- Last driver before a micro servo's output: it turns the output wheel at 2.9:1.
- Datum: the shoulder on which its own wheel seats, z up. That wheel is 1.25 mm thick, lies just below z = 0 and brings 83 mN m at stall.
- It turns freely on a fixed 1.0 mm steel pin, between a plastic gear's top at z = -1.4 and a ceiling at z = 3.8.
- Output wheel: glass-filled nylon, 6.0 mm away, 29 teeth, module 0.3, 20°, shift +0.4, teeth 0.04 mm thicker than that shift gives, tips 9.44 mm across, z = 0.15 to 3.6. The tooth force reaches 53 N.
- Another wheel's tips pass 1.08 mm from the axis below z = -1.4, and can rise to z = -1.25.
- 320 rpm in grease, both directions, at -20 to 60 °C.
- One per servo, 60,000 a year.

At 2.9:1 against 29 teeth it has 10, shifted by +0.3. They take 53 N while the bore rubs on steel, so I choose phosphor bronze for both strength and running. It is turned, reamed and hobbed.

The toothed part is 3.65 mm long. It covers the whole output wheel and leaves 0.15 mm of end play under the ceiling. Its teeth are thinned by 0.1 mm, because the nylon needs that thickness more.

Below the shoulder the same teeth are turned down to 3.0 mm over 1.15 mm. This makes a spline for the wheel without another cutter. The wheel slides on and is bonded, so the 1.03 mm bore keeps its reamed size.

A plain collar, 1.8 mm across and 0.25 mm high, is the thrust face. The passing tips clear it by 0.18 mm, and the spline ends above their highest position.

The model, in OpenSCAD:

```openscad
// Third pinion.

$fn = 96;
eps = 0.01;

BASE_H = 4.2;  // bottom cover and middle case
CASE_H = 11.3;
COVER_Z = BASE_H + CASE_H;
REBATE_DEPTH = 0.85;
PRESSURE_ANGLE = 20;

// third pinion's teeth
gear_module = 0.3;
teeth = 10;
shift = 0.3;
thinning = 0.1;
tip_d = 3.67;

FACE = [0.8, 0.8, 1.25, 3.45];  // of the four wheels
PIN_D = 1;
PINION_PLAY = 0.03;
WHEEL_GAP = 0.15;
END_PLAY = 0.15;
DECK_T = 0.8;
DECK_Z = COVER_Z - REBATE_DEPTH;
FIRST_Z = DECK_Z + DECK_T + WHEEL_GAP;
SECOND_Z = FIRST_Z + FACE[0] + WHEEL_GAP;
THIRD_Z = SECOND_Z + FACE[1] + WHEEL_GAP;
OUTPUT_Z = THIRD_Z + FACE[2] + WHEEL_GAP;
SEAT_D = 3;
THIRD_COLLAR_D = 1.8;  // the second wheel's tips pass beside this one, and its spline ends inside the wheel
THIRD_COLLAR_H = 0.25;
THIRD_SEAT_L = FACE[2] + WHEEL_GAP - THIRD_COLLAR_H;
SHOULDER_H = 0.1;
BEARING_Z = OUTPUT_Z + FACE[3] + SHOULDER_H;
BEARING_FLOAT = 0.1;
CEILING_H = BEARING_Z + BEARING_FLOAT - COVER_Z;
THIRD_PINION_FACE = COVER_Z + CEILING_H - END_PLAY - THIRD_Z - FACE[2];

pitch_r = gear_module * teeth / 2;
base_r = pitch_r * cos(PRESSURE_ANGLE);
tip_r = tip_d / 2;
root_r = gear_module * (teeth / 2 + shift - 1.25);
foot_r = max(base_r, root_r + 0.25 * gear_module);
thickness = gear_module * (PI / 2 + 2 * shift * tan(PRESSURE_ANGLE)) - thinning;
radii = [for (share = [0, 0.15, 0.35, 0.65, 1]) foot_r + (tip_r - foot_r) * share];
step = 360 / teeth;

function polar(radius, angle) = radius * [cos(angle), sin(angle)];

// Point of a tooth's involute flank; side is -1 or 1, middle the tooth's angle.
function flank(radius, side, middle) =
    let (
        roll = acos(base_r / radius),
        half = (thickness / (2 * pitch_r) + tan(PRESSURE_ANGLE) - tan(roll)) * 180 / PI
            - PRESSURE_ANGLE + roll
    )
    polar(radius, middle + side * half);

// Arc from a through b to c in n segments, without its end point.
function arc(a, b, c, n) =
    let (
        u = b - a,
        v = c - b,
        chord = c - a,
        turn = atan2(u[0] * v[1] - u[1] * v[0], u * v),
        heading = atan2(chord[1], chord[0]) - turn
    )
    [for (i = [0 : n - 1])
        let (t = turn * i / n)
        a + polar(norm(chord) * sin(t) / sin(turn), heading + t)];

function tooth(middle) =
    let (
        right = [for (r = radii) flank(r, -1, middle)],
        left = [for (r = radii) flank(r, 1, middle)]
    )
    concat(
        arc(right[0], right[1], right[2], 6),
        arc(right[2], right[3], right[4], 6),
        arc(right[4], polar(tip_r, middle), left[4], 2),
        arc(left[4], left[3], left[2], 6),
        arc(left[2], left[1], left[0], 6),
        arc(left[0], polar(root_r, middle + step / 2), flank(foot_r, -1, middle + step), 12)
    );

// Involute teeth with round roots, one tooth on +x.
module gear_outline() {
    polygon([for (k = [0 : teeth - 1]) each tooth(k * step)]);
}

// Takes the tooth tips down to the seat's diameter.
module seat_cutter() {
    translate([0, 0, -THIRD_SEAT_L - eps])
        difference() {
            cylinder(h = THIRD_SEAT_L + eps, d = tip_d + 1);
            translate([0, 0, -eps])
                cylinder(h = THIRD_SEAT_L + 3 * eps, d = SEAT_D);
        }
}

module pinion() {
    difference() {
        union() {
            difference() {
                translate([0, 0, -THIRD_SEAT_L])
                    linear_extrude(height = THIRD_SEAT_L + THIRD_PINION_FACE)
                        gear_outline();
                seat_cutter();
            }
            translate([0, 0, -THIRD_SEAT_L - THIRD_COLLAR_H])
                cylinder(h = THIRD_COLLAR_H + eps, d = THIRD_COLLAR_D);
        }
        translate([0, 0, -THIRD_SEAT_L - THIRD_COLLAR_H - eps])
            cylinder(
                h = THIRD_SEAT_L + THIRD_COLLAR_H + THIRD_PINION_FACE + 2 * eps,
                d = PIN_D + PINION_PLAY
            );
    }
}

pinion();
```
